- Insulates a motor winding on a 600 V link from the steel of its slot.
- The slot, by distance from the motor's axis: a mouth 2.6 mm wide from 26.75 to 29 mm; behind its lips 7.4 mm wide at 28.3 mm, widening to 13 mm at the floor, 38.8 mm out. Corners have 0.8 mm radius, the lips' edges 0.3 mm.
- The steel is 56 mm long. At each end lies a plastic former 2.5 mm thick with the same opening.
- A winding needle passes through the mouth and needs 2 mm.
- Hot: class F winding, later soaked in resin.
- Twelve slots a motor, 240,000 liners a year.

Sheet film folded to the slot insulates with the least loss of copper room. It is a class F laminate of polyester film and fleece, 0.25 mm thick, die cut and folded hot. Two layers in the mouth leave 2.6 - 0.5 = 2.1 mm, just enough for the needle.

The liner is 62 mm long and stands 3 mm out of the steel at each end. It passes right through the 2.5 mm formers, so no seam between former and steel lies open to the wire.

It does not stop at the lips. It wraps round them and runs into the mouth to 27 mm from the axis, 0.25 mm short of the bore. This covers the steel's edges where the needle passes and lengthens the surface path from wire to steel, while nothing reaches into the air gap.

CAD program (FreeCAD, mm):

```python
"""Slot liner."""

import math
import FreeCAD as App
import Part
from FreeCAD import Vector

STACK_AT = 40
SHEET_T = 0.5
STATOR_SHEETS = 112  # nominal: the stack is built to its height, varnish included, within half a sheet
SHIELD_AT = STACK_AT + STATOR_SHEETS * SHEET_T
TEETH = 12
TOOTH_W, TOOTH_TIP = 7.5, 28.3
SLOT_FLOOR, SLOT_MOUTH, SLOT_R, TIP_R = 38.8, 2.6, 0.8, 0.3
LINER_T, LINER_PROUD, LINER_END = 0.25, 3, 27  # it wraps the teeth's tips and ends in the slot's mouth, 4 of creepage from the wire


def polar(radius, angle):
    return (radius * math.cos(math.radians(angle)), radius * math.sin(math.radians(angle)))


def turned(points, angle):
    c, s = polar(1, angle)
    return [(x * c - y * s, x * s + y * c, *rest) for x, y, *rest in points]


def outline(points):
    """A polygon; a third number rounds that corner."""
    corners = [Vector(p[0], p[1], 0) for p in points]
    ends = []
    for i, corner in enumerate(corners):
        if len(points[i]) == 2:
            ends.append((corner, None, corner))
            continue
        radius = points[i][2]
        back = (corners[i - 1] - corner).normalize()
        ahead = (corners[(i + 1) % len(corners)] - corner).normalize()
        half = back.getAngle(ahead) / 2
        trim = radius / math.tan(half)
        middle = corner + (back + ahead).normalize() * (radius / math.sin(half) - radius)
        ends.append((corner + back * trim, middle, corner + ahead * trim))
    edges = []
    for i, (start, middle, end) in enumerate(ends):
        edges.append(Part.LineSegment(ends[i - 1][2], start).toShape())
        if middle is not None:
            edges.append(Part.Arc(start, middle, end).toShape())
    return Part.Face(Part.Wire(edges))


def slot_corners(inset=0):
    """One side of a slot that lies along x: the end of the tooth's tip, its root, and the corner at the yoke."""
    half = 180 / TEETH
    c, s = polar(1, half)
    tip, flank = TOOTH_TIP + inset, TOOTH_W / 2 + inset
    lip = (tip * s - SLOT_MOUTH / 2 + inset) / c
    return turned([(tip, -lip, TIP_R + inset), (tip, -flank, SLOT_R - inset), ((SLOT_FLOOR - inset - flank * s) / c, -flank, SLOT_R - inset)], half)


def both_sides(points):
    return points + [(x, -y, *rest) for x, y, *rest in points[::-1]]


def slot(start, inset=0):
    return both_sides([(start, SLOT_MOUTH / 2 - inset), *slot_corners(inset)])


LINER_L = SHIELD_AT - STACK_AT + 2 * LINER_PROUD

result = outline(slot(LINER_END) + slot(LINER_END, LINER_T)[::-1]).extrude(Vector(0, 0, LINER_L))
Part.show(result)
```
